Over a motor controller board in a boat's equipment bay goes a cover that keeps off drips, fingers and dropped screws; the board carries up to 44 A at 32 V, so the cover must not feed a fire. From the middle of the board's top face, the board is 50 x 126 mm and 1.6 mm thick, with M3 screws at 21 mm either side and 44 mm fore and aft that also hold it to the heat sink below, which is wider than the board and lies under a 1 mm thermal pad; a power connector 15.6 mm wide leaves at one end, and at the other a motor connector 22.8 mm wide and, 16 mm to the side, a 3 mm signal lead that runs inside up to 11 mm above the board. Both connectors are 8.2 mm high, and 600 covers are needed each year.

Flame-rated PC-ABS suits a cover beside high currents, and 600 a year justify a simple mould. The wall is 1.6 mm, with one degree of draft, so the part leaves a plain core.

The hood slips over the board with 0.35 mm all round at its lower edge, and 0.31 mm at the board's top face. It reaches 0.5 mm below the board's underside, so drips run off past the edge, and the thermal pad keeps it another 0.5 mm off the heat sink. Inside it leaves 15.4 mm above the board, which clears the signal lead at 11 mm.

Four bosses stand on the board at its own screw holes. Each has a 2 mm floor under a deep well for the screw's head, so one M3 screw holds hood, board and heat sink, and the plastic between head and board stays short and stiff.

The openings for both connectors and the lead are notches from the lower edge. They need no slides in the mould, and the hood can be lifted off with the leads plugged in.

The part in CadQuery (millimetres):

```python
"""Controller hood. Keeps drips, fingers and dropped things off a motor controller."""

import cadquery as cq

BOARD_T = 1.6
ESC_BOARD = (50, 126)
ESC_HOLES = (42, 88)
ESC_LEAD_X = 16
HOOD_H = 17
HOOD_WALL = 1.6
HOOD_SEAT = 2
SIDES = (-1, 1)
CLEARANCE = {3: 3.4, 4: 4.5, 5: 5.5, 6: 6.6}
ESC_SCREWS = [(a * ESC_HOLES[0] / 2, b * ESC_HOLES[1] / 2) for a in SIDES for b in SIDES]
XT60 = (15.6, 8.2)  # wide, high
MR60 = (22.8, 8.2)
HOOD_FOOT = -BOARD_T - 0.5  # z = 0 is the top of the board


def hood_body(wall):
    length, width = (size + 0.7 + 2 * (HOOD_WALL - wall) for size in ESC_BOARD)
    outline = cq.Sketch().rect(length, width).vertices().fillet(2.9 - wall)
    return (
        cq.Workplane("XY", origin=(0, 0, HOOD_FOOT))
        .placeSketch(outline)
        .extrude(HOOD_H - wall - HOOD_FOOT, taper=1)
        .faces(">Z")
        .edges()
        .fillet(2.3 - wall)
    )


def screw_cones(r1, r2, z):
    cone = cq.Solid.makeCone(r1, r2, HOOD_H)
    return cq.Workplane("XY", origin=(0, 0, z)).pushPoints(ESC_SCREWS).eachpoint(cone, True)


def hood_room():
    """What the core forms: the hollow less the four bosses, and the notches for both sockets and the signal lead."""
    room = hood_body(HOOD_WALL).cut(screw_cones(4.5, 4.8, 0))
    for x, s, wide, high in ((0, 1, *XT60), (0, -1, *MR60), (ESC_LEAD_X, -1, 3, 4.5)):
        notch = (
            cq.Workplane("XY", origin=(x, s * ESC_BOARD[1] / 2, HOOD_FOOT))
            .rect(wide + 1.6, 8)
            .extrude(high + 0.3 - HOOD_FOOT, taper=3)
        )
        room = room.union(notch)
    return room


outside, room = hood_body(0), hood_room()
screw_holes = (
    cq.Workplane("XY")
    .pushPoints(ESC_SCREWS)
    .circle(CLEARANCE[3] / 2)
    .extrude(HOOD_SEAT)
)
hood = outside.cut(room).cut(screw_cones(3.05, 3.35, HOOD_SEAT)).cut(screw_holes)

result = hood
```
